Reels of solder wire, 250 g with a 16 mm bore, turn on a horizontal spindle 14 mm in diameter, and one of these parts at each end of the spindle keeps the reel in place. The spindle has an M5 thread 10 mm deep in each end and 0.5 mm chamfers; at the inner end an M5 x 30 screw comes through 12 mm of plate, then through this part, into the spindle, while at the outer end an M5 x 12 cap screw holds it and is undone for every new reel. The same part should serve both ends, nothing may stick out to catch the wire, and with two spindles a robot the year's need is 480.

Both ends need a collar larger than the reel's bore, so one turned aluminium ring does both jobs. At 18 mm across it stands 2 mm proud of the spindle all round, and a 16 mm bore cannot pass it.

The length of 10 mm suits both screws. At the inner end, 30 - 12 - 10 leaves 8 mm of thread in the spindle, and the reel is held 10 mm off the plate. At the outer end the screw's head sinks into a recess 10 mm wide and 5.5 mm deep. It lies 0.5 mm below the face, and 12 - 4.5 = 7.5 mm of thread holds.

When the recess faces the spindle, a ring from 10 to 13 mm still bears on the spindle's end, which is ample for one M5 screw. The outer edge has a 1 mm chamfer, so that wire slides off it.

The model, in build123d:

```python
"""Spool keeper."""

from build123d import *

CLEAR = {3: 3.4, 4: 4.5, 5: 5.5, 6: 6.6}
SINK = {3: 6.2, 4: 8.0, 5: 10.0}
KEEPER_D = 18
KEEPER_L = 10


def outline(corners, inner=0, outer=0):
    """A face through corners, with one radius in its inside corners and one on its outside corners."""
    turns = [(b[0] - a[0]) * (c[1] - b[1]) - (b[1] - a[1]) * (c[0] - b[0]) for a, b, c in zip(corners[-1:] + corners, corners, corners[1:] + corners[:1])]
    sense = 1 if sum(a[0] * b[1] - a[1] * b[0] for a, b in zip(corners, corners[1:] + corners[:1])) > 0 else -1
    face = Face(Wire.make_polygon(corners[::sense]))
    for radius, side in ((inner, -sense), (outer, sense)):
        chosen = [Vector(c) for c, turn in zip(corners, turns) if turn * side > 0]
        if radius and chosen:
            face = face.fillet_2d(radius, [v for v in face.vertices() if any((Vector(v) - c).length < 1e-6 for c in chosen)])
    return face


def turned(profile, mode=Mode.ADD):
    """Revolves an outline of (diameter, z) about z."""
    revolve(Plane.XZ * outline([(d / 2, z) for d, z in profile]), Axis.Z, mode=mode)


with BuildPart() as keeper:
    turned([(CLEAR[5], 0), (KEEPER_D, 0), (KEEPER_D, KEEPER_L - 1), (KEEPER_D - 2, KEEPER_L), (SINK[5], KEEPER_L), (SINK[5], KEEPER_L - 5.5), (CLEAR[5], KEEPER_L - 5.5)])

result = keeper.part
```
